Under each motor of a cargo drone is a cast aluminium pod, open below, that houses the motor's controller. The cover closes it, holds the controller and gets rid of its heat: 115 W in a loaded hover, in the rotor's wash, at up to 40 °C air.

Origin on the rotor's axis, x outward along the arm. The pod's rim is a half circle of 73 mm radius at the outer end, with straight sides back to x = -132 and corners of 48 mm radius there. It has M4 threads at (47, ±47) and (-113, ±54). The controller is 110 x 76 mm, centred at x = -12, with a flat metal base and M3 threads, 6 mm deep, at x = 33 and -57, y = ±27. Rain that gets in must get out. 480 a year.

Heat decides this part. I start from a finned extrusion in 6063-T6, which conducts well and comes with its fins made, saw it to length and mill the outline.

The plate is 2 mm thick, and the controller lies flat on it with thermal paste. Ten fins, 1.5 mm thick and 10 mm high, run along the arm at 9 mm pitch. Their sides add about 30,000 mm² to an underside of 26,600, so they more than double the surface in the wash. The plate also bears on the pod's rim, and passes heat on into the casting.

The pitch suits the controller's screws: at y = ±27 they fall midway between fins, with 7.5 mm for a 5.7 mm head. The fins stop 22 mm inside the outline, which leaves flat seats for the M4 screws. Two 4.5 mm holes, near the front and rear ends, drain the pod. The lower edge is rounded to 1.5 mm.

The part in OpenSCAD (millimetres):

```openscad
// Pod cover.

$fn = 192;
eps = 0.01;

CLEAR_3 = 3.4;
CLEAR_4 = 4.5;
POD_R = 73;  // nose radius
POD_BACK = 132;  // length behind
POD_CORNER = 48;  // corner radius
COVER_T = 2;
COVER_R = 1.5;
COVER_SCREWS = [for (p = [[47, 47], [-113, 54]], s = [-1, 1]) [p.x, s * p.y]];
COVER_DRAINS = [[-122, 0], [63, 0]];
FINS = 10;
FIN_T = 1.5;
FIN_H = 10;
FIN_PITCH = 9;
FIN_INSET = 22;
ESC_X = -12;
ESC_SCREWS = [for (x = [-45, 45], y = [-3 * FIN_PITCH, 3 * FIN_PITCH]) [x, y]];
FIN_Y = [for (k = [0 : FINS - 1]) FIN_PITCH * (k - (FINS - 1) / 2)];

CORNERS = [for (s = [-1, 1]) [POD_CORNER - POD_BACK, s * (POD_R - POD_CORNER)]];

module holes(d, points, depth) {
    for (p = points)
        translate([p.x, p.y, -eps])
            cylinder(d = d, h = depth + 2 * eps);
}

module cover_plan(inset = 0) {
    hull() {
        circle(POD_R - inset);
        for (p = CORNERS)
            translate(p)
                circle(POD_CORNER - inset);
    }
}

// Disc with its lower edge rounded
module disc(r) {
    rotate_extrude()
        polygon(concat(
            [[0, 0]],
            [for (i = [0 : 16]) let (a = -90 + 90 * i / 16)
                [r - COVER_R + COVER_R * cos(a), COVER_R + COVER_R * sin(a)]],
            [[r, COVER_T], [0, COVER_T]]
        ));
}

module plate() {
    hull() {
        disc(POD_R);
        for (p = CORNERS)
            translate(p)
                disc(POD_CORNER);
    }
}

module fins() {
    translate([0, 0, -FIN_H])
        linear_extrude(FIN_H + eps)
            intersection() {
                cover_plan(FIN_INSET);
                for (y = FIN_Y)
                    translate([0, y])
                        square([2 * POD_BACK, FIN_T], center = true);
            }
}

// The motor controller's heat sink. Thermal paste beds the controller on it, and it on the pod's faced rim, so that the fins and the whole casting
// in the rotor's wash shed the 115 W of a loaded hover, at about 3 W/K
module cover() {
    difference() {
        union() {
            plate();
            fins();
        }
        holes(CLEAR_4, concat(COVER_SCREWS, COVER_DRAINS), COVER_T);
        holes(CLEAR_3, [for (p = ESC_SCREWS) [ESC_X + p.x, p.y]], COVER_T);
    }
}

cover();
```
